This part clicks a toy drone's folding arm into its open and folded positions. It turns with the arm and slides along the hinge.

- Datum: the hinge axis.
- Arm: a round pocket 6.0 across with two opposite keyways, 1.26 wide and 7.4 from end to end. The part must slide in it freely.
- Pin through the middle: 2.0, steel.
- Facing it: a fixed nylon cam with two opposite ridges, 1.0 high, on a ring from radius 1.6 to 2.85. Each ridge has a 6° tip, and flanks that spread 32.5° to each side.
- Behind it: a coil spring, 3.2 outside and 2.2 inside, pushing with 9 to 14 N.
- Positions: the arm swings 88° between open and folded. Folded, the ridges sit fully home, 47° to one side of the keyways. Open, they stand 41° to the other side, and the arm is on its stop with 6° still to go, so that the spring holds it there.
- Length available, with the ridges riding on top: 1.95.
- Greased once. 400,000 a year.

Two positions and two ridges call for two pairs of notches. The arm swings 88°, and the open notch lies 6° beyond its stop, so the pairs stand 94° apart, 47° to each side of the keys.

Each notch copies the ridge, 1.0 mm deep, and runs out through the rim. It spans 71°, which leaves lands between notches for the ridges to pass over. The keys stand on two of these lands, where the disc has its full thickness.

The disc is 1.85 mm thick: the notch depth plus a 0.85 mm floor for the spring to press on. That is inside the 1.95 mm allowed. At 5.85 mm across, with keys 7.1 mm over their ends and 1.2 mm wide, it has clearance all round, so that it can slide.

Acetal is slippery and stiff, and pairs well with the nylon ridges. The part is injection moulded, gated at the tip of a key, where the keyway leaves room for a gate mark.

CAD program (build123d, mm):

```python
"""Sliding cam."""

import math
from build123d import *

FOLD = 88
CAM_BORE = 2.1
SLIDING_CAM_D = 5.85
CAM_T = 0.85
CAM_LIFT = 1.0
CAM_TIP = 6
CAM_FLANK = 32.5
CAM_LEAD = 6  # the open notch lies so many degrees past the stop, so the spring presses the arm against it
CAM_KEY_W = 1.2
CAM_KEY_R = 3.55


def polar(radius, angle):
    return radius * math.cos(math.radians(angle)), radius * math.sin(math.radians(angle))


def level(z):
    return Plane.XY.offset(z)


def cam_tooth(inner, outer):
    """A ridge along x with helical flanks, standing on z = 0."""
    with BuildPart() as tooth:
        for step in range(5):
            half = CAM_TIP / 2 + CAM_FLANK * (1 - step / 4)
            with BuildSketch(level(CAM_LIFT * step / 4)):
                Polygon(polar(inner / 2, -half), polar(2 * outer, -half), polar(2 * outer, half), polar(inner / 2, half), align=None)
        loft()
        with BuildSketch():
            Circle(outer)
            Circle(inner, mode=Mode.SUBTRACT)
        extrude(amount=CAM_LIFT, mode=Mode.INTERSECT)
    return tooth.part


with BuildPart() as cam:
    with BuildSketch():
        Circle(SLIDING_CAM_D / 2)
        Rectangle(2 * CAM_KEY_R, CAM_KEY_W)
    extrude(amount=CAM_LIFT + CAM_T)
    notch = cam_tooth(CAM_BORE / 4, SLIDING_CAM_D / 2 + 0.02)
    for side in (1, -1):
        with PolarLocations(0, 2, side * (FOLD + CAM_LEAD) / 2):
            add(notch, mode=Mode.SUBTRACT)
    Hole(CAM_BORE / 2)

result = cam.part
```
